The gripper of a bomb disposal robot turns on a spindle in two ball bearings. The outer one must be held in its block against any pull on the gripper.

From the block's front face, outward:

- The bearing, 42 outside, stands 4 mm out of the face. Its outer ring's land begins at 38.4 diameter.
- The spindle is 33.4 there, and widens to 52 at a distance of 10.
- The block has four M4 threads, 11 deep, on a radius of 31.
- Beyond a radius of 45 the space is needed for other parts.
- When the robot drags an object by driving backward, the pull can reach 600 N.
- The part shows and gets wet.

Make 50 a year.

The pull goes from the bearing's outer ring into this piece and on into four screws, 150 N each, which M4 carries with ease. It can therefore be aluminium: 6061-T6, milled from a block on both faces.

A 42 mm recess, 4 deep, fits over the part of the bearing that stands out. The hole beyond it is 38.5, so a lip 1.75 wide and 5 thick holds the outer ring and stays clear of the inner one and the spindle. The total thickness of 9 leaves 1 mm to the spindle's wide part.

The screw heads are sunk 4.5 mm, so nothing stands out toward the turning flare. Their seats reach a radius of 35, so the collar is 76 across, which leaves 3 mm outside them. Eight scallops, 5 deep, lie between the screws and take off metal that holds nothing. The outside is chromed, with the fits masked.

The model, in OpenSCAD:

```openscad
// Roll collar.

$fn = 192;

EPS = 0.01;
LEAD_IN = 0.5;  // chamfer at the mouth of a milled seat
CLEARANCE = 4.5;  // M4, ISO 273
COUNTERBORE = 8;
BLOCK_T = [-36, 55];
ROLL_BEARINGS_AT = [40, 52];
ROLL_COLLAR_D = 76;
ROLL_COLLAR_T = 9;
ROLL_COLLAR_BOLTS_R = 31;
BEARING = [30, 42, 7];  // the spindle's bearing: bore, outside diameter, width

function polar(r, degrees) = [r * cos(degrees), r * sin(degrees)];

function ring(r, count, start = 0) = [for (k = [0 : count - 1]) polar(r, start + 360 * k / count)];

// Holes down from z = 0, countersunk to the diameter sink.
module drill(spots, d, depth, sink = 0) {
    for (spot = spots) translate(spot) {
        translate([0, 0, -depth]) cylinder(d = d, h = depth + EPS);
        if (sink > 0)
            translate([0, 0, -(sink - d) / 2])
                cylinder(d1 = d, d2 = sink + 2 * EPS, h = (sink - d) / 2 + EPS);
    }
}

// A seat with a lead-in.
module bore(d, depth) {
    drill([[0, 0]], d, depth, d + 2 * LEAD_IN);
}

module counterbored(spots, depth, seat) {
    drill(spots, COUNTERBORE, seat);
    drill(spots, CLEARANCE, depth);
}

module scalloped(d, lobes, scallop, start = 0) {
    difference() {
        circle(d = d);
        for (spot = ring(d / 2 - scallop[1] + scallop[0], lobes, start + 180 / lobes))
            translate(spot) circle(scallop[0]);
    }
}

COLLAR_BOLTS = ring(ROLL_COLLAR_BOLTS_R, 4, 45);

module collar() {
    difference() {
        linear_extrude(ROLL_COLLAR_T) scalloped(ROLL_COLLAR_D, 8, [9, 5]);
        mirror([0, 0, 1]) bore(BEARING[1], ROLL_BEARINGS_AT[1] + BEARING[2] - BLOCK_T[1]);
        translate([0, 0, ROLL_COLLAR_T]) {
            drill([[0, 0]], 38.5, ROLL_COLLAR_T + EPS);
            counterbored(COLLAR_BOLTS, ROLL_COLLAR_T + EPS, 4.5);
        }
    }
}

collar();
```
